A wooden wine shelf slides on plastic guides. This is its outer lengthwise stick, one on each side, on which it runs. 200,000 a year.

- Guide: a lip 13 wide under the shelf's edge, and a keeper whose underside is 16 above the lip. Play beside the shelf 0.8.
- A 6 × 15 beech dowel, glued in, must stand 3.5 below the underside to meet the guide's catches. Its centre is 21 from the shelf's outer edge and 283 behind the front strip's back face.
- Front strip: groove 7 × 7, starting 5 above the underside. The shelf ends 406 behind the strip's back face.
- Two battens, 40 × 8, flush below, centred 209 and 359 behind the strip's back face.
- The nearest slat's edge is 70.5 from the shelf's outer edge; a 76 mm bottle lies between.
- Load: 60 N per side, with the shelf drawn out 254. Damp, cool air.

The rail has to reach over the guide's lip and still have wood round a dowel 21 mm from its edge. A width of 42 puts the dowel in the middle, with 18 mm on each side, and leaves 28.5 mm for the last bottle.

It is beech, 12 thick and 413 long, so it has 4 mm of lift below the keeper. That is enough to raise the 3.5 mm dowel over a catch and take the shelf out. The edges stay square for the full running surface.

The front tongue and the two batten housings are cut from below. The housings leave 4 mm of wood. Drawn out, 60 N spread along the rail bends it by 4.05 Nm at the front housing. That would be 36 MPa if the glued batten carried nothing, and beech breaks near 100.

The dowel's 6 mm hole goes right through, between the housings. Planed, sawn and drilled. It is varnished only once the shelf is glued together, as glue holds poorly on varnish.

The model, in CadQuery:

```python
"""Side rail. y = 0 lies 16 in front of the front strip's back face; z = 0 is the underside."""

import cadquery as cq

SHELF_FRONT = 2
SHELF_REAR = 422
STRIP_T = 14
TONGUE = 7
TONGUE_Z = 5
SLAT_T = 12
SIDE_W = 42
BATTEN_W, BATTEN_T, BATTENS = 40, 8, (225, 375)
GUIDE_Y = (24, 380)
TRAVEL = 254
CATCH_L = 18
DOWEL_D = 6
DOWEL_Y = GUIDE_Y[0] + CATCH_L + DOWEL_D / 2 + TRAVEL

SLAT_FRONT = SHELF_FRONT + STRIP_T - TONGUE

rail = cq.Workplane("XY", origin=(0, SLAT_FRONT, 0)).box(
    SIDE_W, SHELF_REAR - SLAT_FRONT, SLAT_T, centered=(True, False, False)
)
tongue_cut = cq.Workplane("XY").box(
    SIDE_W, SLAT_FRONT + TONGUE, TONGUE_Z, centered=(True, False, False)
)
batten_cuts = (
    cq.Workplane("XY")
    .pushPoints([(0, y) for y in BATTENS])
    .rect(SIDE_W, BATTEN_W)
    .extrude(BATTEN_T)
)
dowel_hole = cq.Workplane("XY").center(0, DOWEL_Y).circle(DOWEL_D / 2).extrude(SLAT_T)

result = rail.cut(tongue_cut).cut(batten_cuts).cut(dowel_hole)
```
